We need the piece that holds a carbon propeller down on its seat on a cargo drone. The propeller's hub is 35 mm across and 5 mm thick, with a 10 mm bore. From the hub's edge out to 20 mm from the axis, the tops of the blades lie about 0.3 mm below the hub's top face. Taking the bore's axis as datum, two M3 button screws, 14 long with 5.7 mm heads, come down through your piece and the hub at 11.5 mm either side, in line with the blades. The thread below is 7 mm deep. Two 3 mm drive pins stand in the hub at 11.5 mm, square to that line. They take the torque and should stay in view. Your piece sees 69 N of upward thrust at 3,500 rpm, outdoors in dry, dusty air. It comes off whenever a propeller is changed. We use 800 a year.

The hub is carbon laminate, so the screw heads shouldn't bear on it directly. Two heads would press on about 35 mm²; a plate between them spreads the same force over more than 400 mm².

The plate is a slot shape, 40 x 16 mm. The length leaves 8.5 mm from each screw to the end. The width stops 2 mm short of the drive pins, so they can be seen with the plate in place.

At 2.5 mm thick, the 14 mm screws still reach 6.5 mm into the 7 mm thread. The screw holes are 3.4 mm, and there is a third of the same size in the middle.

It is flat, with nothing but an outline and round holes, so I cut it by laser from 6061-T6 sheet. Tumbling takes off the burr and anodising protects it outdoors. The shape is the same either way round and either way up, so it can't be fitted wrongly.

The part in CadQuery (millimetres):

```python
"""Propeller plate."""

import cadquery as cq

CLEAR = {2.5: 2.9, 3: 3.4, 4: 4.5}  # ISO 273 medium
PROP_PCD = 23
PLATE_L, PLATE_W, PLATE_T = 40, 16, 2.5

PROP_SCREWS = [(PROP_PCD / 2, 0), (-PROP_PCD / 2, 0)]


def make_propeller_plate():
    return (
        cq.Workplane("XY")
        .slot2D(PLATE_L, PLATE_W)
        .extrude(PLATE_T)
        .faces(">Z")
        .workplane(origin=(0, 0, PLATE_T))
        .pushPoints([*PROP_SCREWS, (0, 0)])
        .hole(CLEAR[3])
    )


result = make_propeller_plate()
```
